On a walking toy dinosaur, this lever guides the left leg's link, carries the arm and nudges the head. Datum: shoulder axis at the lever's inner face; x rear, y up, z outward.

- Pivot: 4 mm sleeve, 9.5 mm between thrust faces, shared with a 6 mm wooden arm outside the lever. The arm, 8.8 mm wide and tilted 14 degrees forward, must turn with it.
- Link: a 2 mm thick fork, inner face at z = 3.65, bore 5.2, mouth 4.1, centred at (0, -32.5). It hooks on without a screw. In use its mouth stays 57 degrees or more off the lever's length.
- Head tab: rear face at x = -4, y = 5.5 to 13.9, z = -2.5 to -10.4. Push it 2.8 mm forward when the lower end is 32 degrees back. The tab turns with the head about an upright axis at x = 1.5, z = -24.
- The lower end also swings 46 degrees forward. A deck lies at y = 4.5, inward of z = -1.
- Loads if held: link 17 N, tab 50 N.
- Clear; 20,000 a year.

I mould it in clear polycarbonate as a 2 mm plate, parted at its inner face. A 1 mm seat round the pivot brings the stack with the arm to 9 mm, so 0.5 mm of play is left. A 3 mm high rib follows the upper arm with 0.25 mm of play and keys it.

The link's stud is 5 mm across with flats about 3.7 mm apart. The fork's 4.1 mm mouth slides over the flats along the lever. Once turned, it faces the full 5 mm, and two ears 8.4 mm across keep it from coming off sideways. Notches under the ears let the mould reach them without slides.

The head's pin stands 11.3 mm above the pivot. With the lower end forward it sinks to 7.0 mm, and still clears the deck by nearly 0.6 mm. It is 3.8 mm thick. The tab turns as it is pushed and so bears on the pin's tip: 50 N acting 5.3 mm out gives 265 / 5.4 = 49 MPa. A 3.5 mm pin would come to 265 / 4.2 = 63 MPa, about what the plastic yields at. With the pin's centre at x = 1.2, the push is 2.8 mm.

CAD program (OpenSCAD, mm):

```openscad
// Left lever.

$fn = 96;

CHASSIS_HALF = 23;
PIVOT_PLAY = 0.5;
PIVOT_HOLE = 4.2;
FLANGE_T = 0.7;
LEVER_LEN = 32.5;
// Outlines: x, y and radius of each corner
ARM_OUTLINE = [[4.4, 5, 3.5], [-4.4, 5, 3.8], [-4.4, -6.3, 2], [-10.3, -7.2, 2.5], [-14.8, -13.4, 0.5], [-12.5, -14.2, 0.5],
               [-9.9, -9.9, 0.8], [-8.3, -10.9, 0.8], [-11.2, -15.6, 0.5], [-8.8, -16.2, 0.7], [-6.5, -12.6, 1.5], [4.4, -11.5, 8]];
ARM_TURN = -14;  // on the lever
LEVER_OUT = CHASSIS_HALF + FLANGE_T + PIVOT_PLAY / 2;
LEVER_T = 2;
LEVER_OUTLINE = [[-1.8, 15.5, 3.5], [-8.6, 1, 12], [-7.4, -7, 12], [-8.8, -21, 25], [-3.2, -38, 3.5], [6.3, -35, 3.5],
                 [-0.8, -23, 15], [-0.2, -14.5, 5], [9, -8.5, 8], [9.3, 3, 8], [6, 7.5, 6], [4.8, 15.5, 3.5]];
LEVER_RIB = [[-4.6, -13], [-4.7, -21.5], [-1.6, -29.8]];
LEVER_RIB_HIGH = 0.8;
NEST_WALL = 1.2;
NEST_HIGH = 3;
NEST_PLAY = 0.25;
ARM_SEAT_D = 7.4;
ARM_SEAT = 1;
PUSH_PIN = [1.2, 11.3];  // the head's tab bears on its tip
PUSH_PIN_D = 3.8;
PUSH_PIN_LEN = 5.6;
STUD_D = 5;
STUD_FLATS = 3.7;
STUD_COLLAR_D = 7;
EAR_SPAN = 8.4;
EAR_W = 2.6;
EAR_T = 1.3;
EAR_PLAY = 0.25;
NOTCH_W = 3.8;
NOTCH_DRAFT = 3;
LINK_OUT = 27.6;
LINK_T = 2;
LINK_RIB_W = 1.4;
DRAFT = 1;
LEAD_IN = 0.3;

STUD_FROM = LINK_OUT - LEVER_OUT - EAR_PLAY;
STUD_TO = STUD_FROM + LINK_T + 2 * EAR_PLAY;

eps = 0.01;

function xy(c) = [c.x, c.y];
function unit(v) = v / norm(v);

// The points of one corner, from the edge before it to the edge after it
function corner(before, p, after, r) =
    r == 0 ? [p] :
    let (u = unit(before - p), v = unit(after - p),
         angle = acos(u * v),
         centre = p + unit(u + v) * r / sin(angle / 2),
         start = p + u * r / tan(angle / 2) - centre,
         from = atan2(start.y, start.x),
         turn = -sign(cross(u, v)) * (180 - angle),
         steps = ceil(abs(turn) / 2))
    [for (i = [0 : steps]) centre + r * [cos(from + turn * i / steps), sin(from + turn * i / steps)]];

// The centre of the circle through three points
function arc_centre(p) =
    let (b = p[1] - p[0], c = p[2] - p[0], bb = b * b, cc = c * c)
    p[0] + [c.y * bb - b.y * cc, b.x * cc - c.x * bb] / (2 * cross(b, c));

// A polygon with each corner rounded to its own radius.
module profile(corners) {
    n = len(corners);
    polygon([for (i = [0 : n - 1])
        each corner(xy(corners[(i + n - 1) % n]), xy(corners[i]), xy(corners[(i + 1) % n]), corners[i][2])]);
}

// A slot along the arc through three points
module slot_arc(points, width, steps = 24) {
    c = arc_centre(points);
    r = norm(points[0] - c);
    a0 = (atan2(points[0].y - c.y, points[0].x - c.x) + 360) % 360;
    a1 = (atan2(points[2].y - c.y, points[2].x - c.x) + 360) % 360;
    for (i = [0 : steps - 1])
        hull()
            for (k = [i, i + 1]) {
                a = a0 + (a1 - a0) * k / steps;
                translate(c + r * [cos(a), sin(a)]) circle(d = width);
            }
}

// The arm's place on the lever, with play
module arm_space() {
    offset(r = NEST_PLAY) rotate(ARM_TURN) profile(ARM_OUTLINE);
}

module nest() {
    difference() {
        rotate(ARM_TURN)
            difference() {
                offset(r = NEST_PLAY + NEST_WALL)
                    profile([ARM_OUTLINE[0], ARM_OUTLINE[1], [ARM_OUTLINE[2].x, ARM_OUTLINE[2].y, 0],
                             [-4.4, -12.4, 0], ARM_OUTLINE[11]]);
                polygon([[-9, -4], [-9, -16], [-1, -16], [-1, -4]]);
            }
        arm_space();
    }
}

// A drafted notch on the +x side of the stud, widest at the lever's underside
module notch() {
    x0 = STUD_FLATS / 2 - 0.25;
    full = [EAR_SPAN - x0, NOTCH_W];
    slope = 2 * tan(NOTCH_DRAFT) * [1, 1];
    top = full - STUD_TO * slope;
    bottom = full + eps * slope;
    translate([(x0 + EAR_SPAN) / 2, 0, STUD_TO])
        mirror([0, 0, 1])
            linear_extrude(height = STUD_TO + eps, scale = [bottom.x / top.x, bottom.y / top.y])
                square(top, center = true);
}

// A drafted post with a chamfered tip, down from z = 0
module peg(d, high) {
    tip = d / 2 - high * tan(DRAFT);
    rotate_extrude()
        polygon([[0, -high], [tip - LEAD_IN, -high],
                 [tip + LEAD_IN * sin(DRAFT), -high + LEAD_IN * cos(DRAFT)],
                 [d / 2, 0], [d / 2, LEVER_T / 2], [0, LEVER_T / 2]]);
}

module left_lever() {
    difference() {
        union() {
            linear_extrude(LEVER_T) profile(LEVER_OUTLINE);
            // A rib round the upper arm keys the arm to the lever
            translate([0, 0, LEVER_T]) linear_extrude(NEST_HIGH) nest();
            translate([0, 0, LEVER_T])
                linear_extrude(LEVER_RIB_HIGH)
                    difference() {
                        slot_arc(LEVER_RIB, LINK_RIB_W);
                        arm_space();
                    }
            // Stud for the long link: a collar, and two ears above notches through which the mould reaches them
            translate([0, -LEVER_LEN, LEVER_T]) {
                cylinder(d = STUD_COLLAR_D, h = STUD_FROM - LEVER_T);
                cylinder(d = STUD_D, h = STUD_TO + EAR_T / 2 - LEVER_T);
            }
            translate([0, 0, LEVER_T]) cylinder(d = ARM_SEAT_D, h = ARM_SEAT);
        }
        translate([0, -LEVER_LEN, 0]) {
            notch();
            mirror([1, 0, 0]) notch();
        }
        translate([0, 0, -eps]) cylinder(d = PIVOT_HOLE, h = LEVER_T + ARM_SEAT + 2 * eps);
        // The chamfer at the mouth of the bore
        translate([0, 0, LEVER_T + ARM_SEAT - LEAD_IN - 0.5])
            cylinder(r1 = PIVOT_HOLE / 2 - 0.5, r2 = PIVOT_HOLE / 2 + LEAD_IN + eps, h = LEAD_IN + 0.5 + eps);
    }
    translate([0, -LEVER_LEN, STUD_TO])
        linear_extrude(EAR_T) {
            circle(d = STUD_D);
            hull()
                for (side = [-1, 1])
                    translate([side * (EAR_SPAN - EAR_W) / 2, 0]) circle(d = EAR_W);
        }
    translate(PUSH_PIN) peg(PUSH_PIN_D, PUSH_PIN_LEN);
}

left_lever();
```
